Three ports in an aluminium pump block need closing against 690 bar, and one plug should serve all three: 1,200 a year.

Datum: the port's outer face. The thread is M10 x 1, 8.5 mm deep, with a bore of at least 7 mm below. A self-centring bonded seal, 16 mm outside and 1.5 thick, lies on the face.

In two of the ports a 6.5 mm check ball rests with its top 15.7 mm below the datum. The plug must stop its lift at about 2 mm, and back its spring, which is 5.6 mm inside and 6.4 outside and stands 10.8 mm long on the ball. One port lies in a pocket 24 mm wide and 6 mm deep, closed by a flat deck; nothing may stand out of it. The plugs are undone for service with ordinary spanners, outdoors.

The pressure acts out to the seal's 10.2 mm bore: 82 mm² × 69 MPa = 5.6 kN. The weakest section is the thread relief, 8.5 mm across or 57 mm², which gives 99 MPa before tightening. I choose 42CrMo4, which leaves room for a firm preload on the seal. The plug is sawn and turned from hexagon bar, then zinc-plated.

The head is a 16 mm hexagon, as wide as the seal. It is 4 mm high, so with the 1.5 mm seal it ends 0.5 mm inside the 6 mm pocket. With 0.1 mm of tolerance on each of head, seal and pocket, at least 0.2 mm of that is left. A 4.5 mm head would end level with the pocket, and the same tolerances could let it stand out by 0.3 mm and hold the block off the deck.

The M10 x 1 shank is 8 mm long, and its end face backs the spring. From it a 4 mm nose runs on for 7 mm inside the spring. Its tip lies 13.5 mm below the port's face, so the ball lifts 2.2 mm and stops on the nose. The third port has no ball, and the nose does no harm there.

The model, in CadQuery:

```python
"""Valve plug. The origin lies at the head's underside, on the seal, 1.5 mm outside the port's face; z points out of the port."""

import math

import cadquery as cq

PLUG_L = 8
PLUG_HEAD = 4
PLUG_AF = 16
PLUG_NOSE = 7
STUD_RELIEF = (4.25, -1.5, 0)

root, start, end = STUD_RELIEF
PLUG_OUT = [
    (0, -PLUG_L - PLUG_NOSE),
    (1.6, -PLUG_L - PLUG_NOSE),
    (2, 0.4 - PLUG_L - PLUG_NOSE),
    (2, -PLUG_L),
    (4.3, -PLUG_L),
    (5, 0.7 - PLUG_L),
    (5, start),
    (root, start),
    (root, end),
    (0, end),
]

plug = cq.Workplane("XZ").polyline(PLUG_OUT).close().revolve(360, (0, 0, 0), (0, 1, 0))

head = cq.Workplane("XY").polygon(6, PLUG_AF / math.cos(math.pi / 6)).extrude(PLUG_HEAD)

result = head.union(plug)
```
